Close the tail of a robot that turns on the spot inside a 550 mm radius. Datum: centreline (+x left), astern of the axle, above ground.

- Frame: M5 threads in side flanges, outer faces at x ±323, at y 202.5, z 64 and 162. Its tail ends at y 412 up to z 196, at y 382 above that, and may take knocks.
- Side covers are 650 apart outside and end at y 188.5; the hood's foot is at z 310. Ground clearance 45 or more.
- Flush in the rear wall: a hatch, 208 × 114, centred at z 144; a camera bezel, 123 × 41, at z 248; tail lights within 154 × 36 at x ±169, z 240.
- At the sides: lights 116 × 35 at y 278, z 233. At the corners: lights 45 × 38, z 237.
- Facing up and astern: 22 mm button at x 109, 22 mm sockets at −153 and −217, 16 mm lamp at −118.
- Wiped daily, removed for battery changes. 50 a year; no moulds.

With no moulds allowed, the tail is folded from one blank of 2 mm 5052 and powder-coated. Nine bends form the rear wall, its corners, flanks and bevels. Four short seams between the bevels are welded and dressed.

The corners are cut off by 50 × 52 mm. That gives a 72 mm wide face for each corner light and brings the swept radius to √(275² + 415²) = 498 mm. The top edge leans in by 25 mm over 33 mm of height, and this bevel carries button, lamp and sockets.

The wall's inner face lies at 413 mm, 1 mm behind the frame, so a knock up to 196 mm above ground lands on steel after a small flex. Higher up the frame stands 31 mm off, and the wall with its lights and camera takes the knock alone. Four screws through 5.5 mm holes hold the cover, few enough for a battery change.

The hatch opening leaves 0.5 mm all round its plate, and so does the camera's round its bezel. Where two bends meet, a 1 mm relief keeps the corner from tearing.

CAD program (FreeCAD, mm):

```python
"""Rear cover."""

from math import atan2, pi, sin, tan

import FreeCAD as App
import Part
from FreeCAD import Vector

SIDES = (1, -1)
CLEAR = {5: 5.5}  # ISO 273 clearance holes
REAR_Y, HALF_W = 415, 325
TAIL_X, TAIL_Y = 275, 363  # the rear chamfers run from the rear face to the flanks
SKIRT_Z = 50
SHOULDER_Z = 275
BASE_Z = 308
BEVEL_IN = 25
SEAM_Y = 190  # seam at the rear end of the side covers
SKIN, SEAM, RIP, RELIEF = 2, 1, 0.3, 1  # sheet; gap between covers; root gap of a welded corner; relief where two bends meet
EDGE_BREAK, SHORT_EDGE = 0.3, 30  # on the cut edges of the large sheets that a hand meets; reliefs and screw holes are drawn square
SCREW_Z = (64, 162)
SCREW_OFF = 12.5
REAR_PLATE, REAR_PLATE_Z = (208, 114), 144
PLATE_R = 8
TAIL_LIGHT = ((-77, -18), (77, -18), (77, 18), (-36, 18), (-48, 1), (-77, 1))
TAIL_LIGHT_X, TAIL_LIGHT_Z = 169, 240
SIDE_LIGHT, SIDE_LIGHT_Y, SIDE_LIGHT_Z = (116, 35), 278, 233
CORNER_LIGHT, CORNER_LIGHT_Z = (38, 45), 237  # on end
WINDOW_R = 3
REAR_WINDOW = (124, 42)
REAR_WINDOW_Z = 248
REAR_BUTTON_X, REAR_LAMP_X, REAR_SOCKET_X = 109, -118, (-153, -217)
DEVICES = {"Button": 22, "Charge lamp": 16, "Service socket": 22}
DEVICE_PLAY = 0.3


def upright(x, y, z, outward):
    """A place on a wall: z outward, x level, y up the wall."""
    outward = Vector(*outward)
    across = Vector(0, 0, 1).cross(outward)
    return App.Placement(Vector(x, y, z), App.Rotation(across, outward.cross(across), outward, "ZXY"))


def on(wall, x, y):
    """A place on a wall, moved within the wall."""
    return wall * App.Placement(Vector(x, y, 0), App.Rotation())


def drill(place, d):
    """A tool for a hole through the sheet, down the z of the place."""
    return Part.makeCylinder(d / 2, 3 * SKIN, Vector(0, 0, -2 * SKIN)).transformed(place.toMatrix())


def outline(corners, radius):
    """A face through corners, which are rounded."""
    points = [Vector(x, y, 0) for x, y in corners]
    arcs = []
    for before, corner, after in zip(points[-1:] + points, points, points[1:] + points[:1]):
        u, v = (before - corner).normalize(), (after - corner).normalize()
        half = u.getAngle(v) / 2
        back = radius / tan(half)
        middle = corner + (u + v).normalize() * (radius / sin(half) - radius)
        arcs.append((corner + u * back, middle, corner + v * back))
    edges = []
    for arc, following in zip(arcs, arcs[1:] + arcs[:1]):
        edges.append(Part.Arc(*arc).toShape())
        edges.append(Part.LineSegment(arc[2], following[0]).toShape())
    return Part.Face(Part.Wire(edges))


def opening(place, corners, radius):
    """A tool for an opening through the sheet."""
    face = outline(corners, radius)
    face.translate(Vector(0, 0, -2 * SKIN))
    return face.extrude(Vector(0, 0, 3 * SKIN)).transformed(place.toMatrix())


def window(place, size, radius):
    x, y = size[0] / 2, size[1] / 2
    return opening(place, [(-x, -y), (x, -y), (x, y), (-x, y)], radius)


def mirrored(corners):
    return [(-c[0], *c[1:]) for c in corners]


def both(corners):
    """The corners of the left half, then those of the right half."""
    return [*corners, *mirrored(corners)[::-1]]


def polygon(points):
    return Part.Face(Part.makePolygon([*points, points[0]]))


def folded(facets, bends, inside, thick=SKIN, radius=SKIN):
    """Sheet metal from the corners of its outer facets. The pairs in bends are joined by a bend;
    other facets that meet are cut back to a welded corner. The metal lies toward the point inside."""
    # A welded corner is drawn as it leaves the brake, with its root gap and without the bead
    rims, normals = {}, {}
    for name, corners in facets.items():
        rim = [Vector(*c) for c in corners]
        normal = sum((a.cross(b) for a, b in zip(rim, rim[1:] + rim[:1])), Vector()).normalize()
        way = 1 if normal.dot(rim[0] - Vector(*inside)) > 0 else -1
        rims[name], normals[name] = rim[::way], normal * way

    def edges(rim):
        return list(zip(rim, rim[1:] + rim[:1]))

    def neighbour(name, a, b):
        along = (b - a).normalize()
        for other, rim in rims.items():
            for k, (c, d) in enumerate(edges(rim)):
                in_line = max((c - a).cross(along).Length, (d - a).cross(along).Length) < 0.01
                if other != name and in_line and min((c - a).dot(along), (b - a).Length) - max((d - a).dot(along), 0) > 1:
                    return other, k
        return None, None

    flats, folds = {}, []
    for name, rim in rims.items():
        lines = []
        for k, (a, b) in enumerate(edges(rim)):
            other, its = neighbour(name, a, b)
            half = tan(normals[name].getAngle(normals[other]) / 2) if other else 0
            bent = (name, other) in bends or (other, name) in bends
            back = (radius + thick) * half if bent else thick * half + RIP / 2 if other else 0
            lines.append((normals[name].cross((b - a).normalize()), back))
            if (name, other) in bends:
                folds.append((name, k, other, its))
        flats[name] = [corner + (m * (s - t * m.dot(n)) + n * (t - s * m.dot(n))) * (1 / (1 - m.dot(n) ** 2))
                       for corner, (m, s), (n, t) in zip(rim, lines[-1:] + lines, lines)]
    parts = [polygon(flat).extrude(normals[name] * -thick) for name, flat in flats.items()]
    parents = [fold[:2] for fold in folds]
    for name, k, other, its in folds:
        (a, b), (c, d), out = edges(flats[name])[k], edges(flats[other])[its], normals[name]
        along = (b - a).normalize()
        start, end = (RELIEF * ((name, (k + step) % len(flats[name])) in parents) for step in (-1, 1))
        a, b = a + along * max((d - a).dot(along), start), a + along * min((c - a).dot(along), (b - a).Length - end)
        strip = polygon([a, b, b - out * thick, a - out * thick])
        angle = out.getAngle(normals[other]) * 180 / pi
        parts.append(strip.revolve(a - out * (radius + thick), along, angle))
    return parts[0].multiFuse(parts[1:], 1e-4).removeSplitter()


def break_edges(sheet, thick, size):
    """Breaks the cut edges on both faces of the sheet. The blank is brushed so before it is folded."""
    broad = [face for face in sheet.Faces if face.Area > thick * sum(edge.Length for edge in face.Edges)]
    steps = [edge for edge in sheet.Edges if edge.Length < 2 * size]
    whole, cuts = [], []
    for edge in (edge for face in broad for edge in face.Edges if edge.Length > SHORT_EDGE):
        middle = edge.valueAt((edge.FirstParameter + edge.LastParameter) / 2)
        normals = [face.normalAt(*face.Surface.parameter(middle)) for face in sheet.ancestorsOfType(edge, Part.Face)]
        if normals[0].cross(normals[1]).Length < 0.5:
            continue  # the sheet runs on into a bend
        # Beside a bend's relief, a chamfer has no room to run out: there the break stops short of the ends
        if any(edge.distToShape(step)[0] < 2 * thick for step in steps):
            a, b = (vertex.Point for vertex in edge.Vertexes)
            along = (b - a).normalize()
            corners = [a + along * size + normal * (s * size) for s in SIDES for normal in normals]
            cuts.append(polygon(corners).extrude(along * (edge.Length - 2 * size)))
        else:
            whole.append(edge)  # the chamfer follows the rounded corners and the bends
    sheet = sheet.makeChamfer(size, whole)
    return sheet.cut(cuts).removeSplitter()


def paired(facets):
    """The left facets and their mirror images, named with +1 and -1."""
    return {(name, s): corners if s > 0 else mirrored(corners) for name, corners in facets.items() for s in SIDES}


RISE, TOP_W = BASE_Z - SHOULDER_Z, HALF_W - BEVEL_IN
REAR = upright(0, REAR_Y, 0, (0, 1, 0))
FLANK = {s: upright(s * HALF_W, 0, 0, (s, 0, 0)) for s in SIDES}
CORNER = {s: upright(s * (TAIL_X + HALF_W) / 2, (TAIL_Y + REAR_Y) / 2, 0, (s * (REAR_Y - TAIL_Y), HALF_W - TAIL_X, 0)) for s in SIDES}
REAR_BEVEL = upright(0, REAR_Y - BEVEL_IN / 2, SHOULDER_Z + RISE / 2, (0, RISE, BEVEL_IN))
TAIL_TURN = atan2(REAR_Y - TAIL_Y, HALF_W - TAIL_X)  # from the rear face to the rear chamfer
TAIL_TOP = [(TAIL_X - BEVEL_IN * tan(TAIL_TURN / 2), REAR_Y - BEVEL_IN, BASE_Z),
            (TOP_W, TAIL_Y - BEVEL_IN * tan((pi / 2 - TAIL_TURN) / 2), BASE_Z)]
WITHIN = (0, 0, 100)


def flank(s, y, z):
    return on(FLANK[s], s * y, z)


REAR_SCREWS = [flank(s, SEAM_Y + SCREW_OFF, z) for s in SIDES for z in SCREW_Z]
LIGHT_AT = {"Side": [flank(s, SIDE_LIGHT_Y, SIDE_LIGHT_Z) for s in SIDES],
            "Corner": [on(CORNER[s], 0, CORNER_LIGHT_Z) for s in SIDES],
            "Tail": [on(REAR, -s * TAIL_LIGHT_X, TAIL_LIGHT_Z) for s in SIDES]}
REAR_CAMERA = on(REAR, 0, REAR_WINDOW_Z)
HATCH = on(REAR, 0, REAR_PLATE_Z)
DEVICE_AT = {"Button": [on(REAR_BEVEL, -REAR_BUTTON_X, 0)],
             "Charge lamp": [on(REAR_BEVEL, -REAR_LAMP_X, 0)],
             "Service socket": [on(REAR_BEVEL, -x, 0) for x in REAR_SOCKET_X]}


def make_rear_cover(edge_break=EDGE_BREAK):
    back, side, end = (TAIL_X, REAR_Y), (HALF_W, TAIL_Y), SEAM_Y + SEAM / 2
    facets = {"rear": both([(*back, SKIRT_Z), (*back, SHOULDER_Z)]), "bevel": both([(*back, SHOULDER_Z), TAIL_TOP[0]]), **paired({
        "corner": [(*back, SKIRT_Z), (*side, SKIRT_Z), (*side, SHOULDER_Z), (*back, SHOULDER_Z)],
        "corner bevel": [(*back, SHOULDER_Z), (*side, SHOULDER_Z), TAIL_TOP[1], TAIL_TOP[0]],
        "flank": [(*side, SKIRT_Z), (HALF_W, end, SKIRT_Z), (HALF_W, end, SHOULDER_Z), (*side, SHOULDER_Z)],
        "shoulder": [(*side, SHOULDER_Z), (HALF_W, end, SHOULDER_Z), (TOP_W, end, BASE_Z), TAIL_TOP[1]]})}
    bends = [("rear", "bevel"), *(pair for s in SIDES for pair in (
        ("rear", ("corner", s)), (("corner", s), ("flank", s)), (("corner", s), ("corner bevel", s)), (("flank", s), ("shoulder", s))))]
    cover = folded(facets, bends, WITHIN)
    tools = [opening(at, corners, WINDOW_R) for at, corners in zip(LIGHT_AT["Tail"], (mirrored(TAIL_LIGHT), TAIL_LIGHT))]
    tools += [window(at, SIDE_LIGHT, WINDOW_R) for at in LIGHT_AT["Side"]]
    tools += [window(at, CORNER_LIGHT[::-1], WINDOW_R) for at in LIGHT_AT["Corner"]]
    tools.append(window(REAR_CAMERA, REAR_WINDOW, PLATE_R))
    tools.append(window(HATCH, [v + SEAM for v in REAR_PLATE], PLATE_R + SEAM / 2))
    tools += [drill(at, DEVICES[name] + DEVICE_PLAY) for name, places in DEVICE_AT.items() for at in places]
    tools += [drill(at, CLEAR[5]) for at in REAR_SCREWS]
    return break_edges(cover.cut(tools), SKIN, edge_break)


result = make_rear_cover()
Part.show(result)
```
